- The electrics of a benchtop machine stand on a sheet pan that slides out to the front. This part carries one side of it; the other side needs the same.
- Datum: the inner face of the frame's side plate, at the machine's front.
- Side plate: 15 mm thick, from 92 mm back to the rear cover. The part goes under its bottom edge. Along the middle of that edge are M8 threads for the feet, which are 30 mm across, 125 and 750 mm back, and M4 threads at 260, 440 and 618 mm.
- Pan: flat underneath, level with the plate's bottom edge, its side 0.2 mm from the datum face. One M4 screw holds it down, 70 mm back and 9.2 mm inboard.
- Front and rear covers stand 1.2 and 778.8 mm back. Apart from the feet, nothing may hang more than 8 mm below the side plate.
- Load: half of an 8 kg pan. Each foot also presses the part with 200 N.
- Dry room. 400 a year.

A flat strip of DC01 is enough, 32 mm wide, 777 mm long and 3 mm thick, cut by laser and powder coated. It has no bends.

From 92 mm back, nearly half its width is clamped under the side plate by the feet and three M4 screws. The other 17 mm reaches under the pan as a ledge. If 100 mm of it took the whole 40 N at its edge, the stress would be 40 × 17 / (100 × 3² / 6) = 4.5 MPa, which mild steel takes easily.

The first 91 mm stand free ahead of the side plate, and they set the thickness. When the pan slides out, its 40 N come to bear on the strip's tip, 109 mm ahead of the front foot's edge. In 1.2 mm sheet that would be 40 × 109 / (32 × 1.2² / 6) = 568 MPa, and DC01 yields at 280 MPa or less. At 3 mm it is 40 × 109 / (32 × 3² / 6) = 91 MPa. The M4 heads with their washers hang 6.9 mm below the side plate, within the 8 mm allowed.

The feet are centred under the side plate, so most of their load goes straight through the sheet.

Near the front a 5.4 mm hole takes a clinch nut for the pan's screw. The strip can be turned over for the other side of the machine, because the nut is pressed in afterwards from whichever face is then underneath. One blank serves both sides.

The model, in FreeCAD:

```python
"""Pan runner, drawn for the right side as seen from the front.

Origin: 1.8 mm above the floor, under the middle of the machine's front edge. The side plate's inner face is at x = 293.8, its bottom edge at z = 21.2.
"""

import FreeCAD as App
import Part
from FreeCAD import Vector

CLEARANCE = {3: 3.4, 4: 4.5, 5: 5.5, 6: 6.6, 8: 9}
CLINCH_HOLE = {3: 4.2, 4: 5.4}

T = 1.2
GAP = 0.2  # between covers
PLATE = 15
BASE_W, BASE_D = 620, 780
FOOT_H = 20
FRAME_X = BASE_W / 2 - T
INNER_X, SIDE_X = FRAME_X - PLATE, FRAME_X - PLATE / 2
PAN_Z = FOOT_H + T
REAR_Y = BASE_D - T
PAN_X = INNER_X - GAP
RUNNER_W, RUNNER_T = 32, 3  # thick enough for the free front end to carry the pan as it slides out
FEET = [(SIDE_X, y) for y in (125, 750)]
RUNNER_SCREWS = [(SIDE_X, y) for y in (260, 440, 618)]
PAN_FRONT_SCREWS = [(PAN_X - 9, 70)]


def holes(d, spots):
    return [Part.makeCylinder(d / 2, RUNNER_T, Vector(x, y, PAN_Z - RUNNER_T)) for x, y in spots]


part = Part.makeBox(
    RUNNER_W,
    REAR_Y - T - 2 * GAP,
    RUNNER_T,
    Vector(FRAME_X - GAP - RUNNER_W, T + GAP, PAN_Z - RUNNER_T),
)
result = part.cut(
    holes(CLEARANCE[8], FEET)
    + holes(CLEARANCE[4], RUNNER_SCREWS)
    + holes(CLINCH_HOLE[4], PAN_FRONT_SCREWS)
)
Part.show(result)
```
